A camera cradle has to tilt ±60° inside a drone's dry dome. Design the bracket that holds it and its servo. Datum: dome centre, x to port, y aft, z up.

The cradle fills x −15 to 15 within a radius of 24, and turns about the x axis on two pins, 7.94 in diameter and 14 long, put in from outside and locked by 2.2 mm screws. A 4 mm thick gear, 38 across, sits on its port face.

The micro servo's shaft is parallel, at y 32. Its case is 22.8 x 12.2, its ears seat at x 4, with 2.2 mm screws at z 8.6 and −19.2. Its 30 mm pinion, in line with the gear, is held by an M2 screw from port.

You mount on a step at y 62, with M3 threads at (x, z) = (10, 25) and (−10, −25), inside a 64 mm bore. Forward of the centre the dome leaves a 32 mm radius. The camera's lead passes aft. Loads are tiny: under 0.25 N m. 40 a year.

Two cheeks, a servo wall and a base in different planes would be several pieces if machined. At 40 a year and under 0.25 N m it is one piece of sintered PA12.

The base is a 3 mm disc of 63.2 mm, which drops into the bore with 0.4 mm all round. It has a 15 mm hole for the lead; the servo wall covers 2 mm of its port side, which leaves 13 mm.

The two cheeks are 16 mm wide. The starboard one is 6 mm thick and stands 0.3 mm off the cradle. The port one has to pass outside the gear, so it stands at x 23 and a boss reaches back to within 0.3 mm of the gear. Both 8 mm pin bores are reamed in line, since printed holes would not align well enough. The model shows them finished; for printing they are drawn at 7.6 mm, to leave the reamer something to cut. Each has a pilot hole for its locking screw.

The servo wall is 7.5 mm thick for the self-tapping screws. Its window is open to the front, so the servo slides in. A 5 mm hole in the port cheek lets a key reach the pinion's screw. The servo's upper screw has a notch in the cheek's edge, 5 mm in diameter about y 32, z 8.6: its axis passes only 0.6 mm above that edge, so a 3 mm driver would foul a plain cheek by 0.9 mm. Between notch and hole 3.6 mm of the cheek remain. The pinion covers this screw, so it goes on after the servo is screwed down.

The model, in FreeCAD:

```python
"""Camera bracket."""

import FreeCAD as App
import Part
from FreeCAD import Vector

CLEAR = {2: 2.4, 3: 3.4, 4: 4.5, 5: 5.5}
PLATE_T = 10
HOUSING_BORE = 64
HOUSING_STEP = 52
BALL_R = 24
BALL_X = 15
MODULE = 1
GEAR_TEETH = 36
PINION_TEETH = 28
GEAR_T = 4
SERVO_Y, SERVO_X = MODULE * (GEAR_TEETH + PINION_TEETH) / 2, 4
PIVOT_SEAT = 8
PIVOT_SCREW_X = (23.2, -18.3)
CHEEK_T, NEAR_CHEEK_T, CHEEK_W, FAR_CHEEK_X, BRACKET_T, SERVO_WALL = 4, 6, 16, 23, 3, 7.5
BRACKET_SCREWS = ((10, 25), (-10, -25))
SMALL_PILOT = 1.7
SERVO_L = 22.8
SERVO_W = 12.2
SERVO_AXIS = 6.1
SERVO_HOLES = (8.6, -19.2)


def boss(x, length):
    """A round cheek end on the pivot axis, from x along +x."""
    cylinder = Part.makeCylinder(CHEEK_W / 2, length)
    cylinder.Placement = App.Placement(Vector(x, 0, 0), App.Rotation(Vector(1, 1, 1), 120))
    return cylinder


def hole(d, depth, point, way):
    return Part.makeCylinder(d / 2, depth, point, way)


BRACKET_Y = PLATE_T + HOUSING_STEP
PIVOT_SCREWS = [Vector(x, 0, CHEEK_W / 2) for x in PIVOT_SCREW_X]

near, gear_side = -BALL_X - 0.3, BALL_X + GEAR_T + 0.3

bottom = BRACKET_Y - BRACKET_T
bracket = Part.makeCylinder(HOUSING_BORE / 2 - 0.4, BRACKET_T, Vector(0, bottom, 0), Vector(0, 1, 0))
openings = [(x, z, CLEAR[3]) for x, z in BRACKET_SCREWS] + [(-9, 14, 15)]
bracket = bracket.cut([
    hole(d, BRACKET_T + 2, Vector(x, bottom - 1, z), Vector(0, 1, 0)) for x, z, d in openings
])

cheeks = []
for x, thickness, boss_x in (
    (near - NEAR_CHEEK_T, NEAR_CHEEK_T, near - NEAR_CHEEK_T),
    (FAR_CHEEK_X, CHEEK_T, gear_side),
):
    web = Part.makeBox(thickness, BRACKET_Y - 1, CHEEK_W, Vector(x, 0, -CHEEK_W / 2))
    cheeks.append(boss(boss_x, x + thickness - boss_x).fuse(web).removeSplitter())
bracket = bracket.fuse(cheeks).removeSplitter()

bracket = bracket.cut(hole(PIVOT_SEAT, 60, Vector(30, 0, 0), Vector(-1, 0, 0)))
for point in PIVOT_SCREWS:
    bracket = bracket.cut(hole(SMALL_PILOT, CHEEK_W / 2, point, Vector(0, 0, -1)))
for z in (0, SERVO_HOLES[0]):  # lets the key reach the pinion's screw, and a driver the servo's upper one
    bracket = bracket.cut(hole(5, 10, Vector(30, SERVO_Y, z), Vector(-1, 0, 0)))

# servo wall
wall = Part.makeBox(SERVO_WALL, BRACKET_Y - BALL_R - 3, 48, Vector(SERVO_X - SERVO_WALL, BALL_R + 2, -24))
window_w, window_l = SERVO_W + 4.5, SERVO_L + 0.5
wall = wall.cut(Part.makeBox(
    SERVO_WALL + 2, window_w, window_l,
    Vector(SERVO_X - SERVO_WALL - 1, SERVO_Y - 2 - window_w / 2, SERVO_AXIS - SERVO_L / 2 - window_l / 2),
))
for z in SERVO_HOLES:
    wall = wall.cut(hole(SMALL_PILOT, SERVO_WALL + 2, Vector(SERVO_X + 1, SERVO_Y, z), Vector(-1, 0, 0)))

result = bracket.fuse(wall).removeSplitter()
Part.show(result)
```
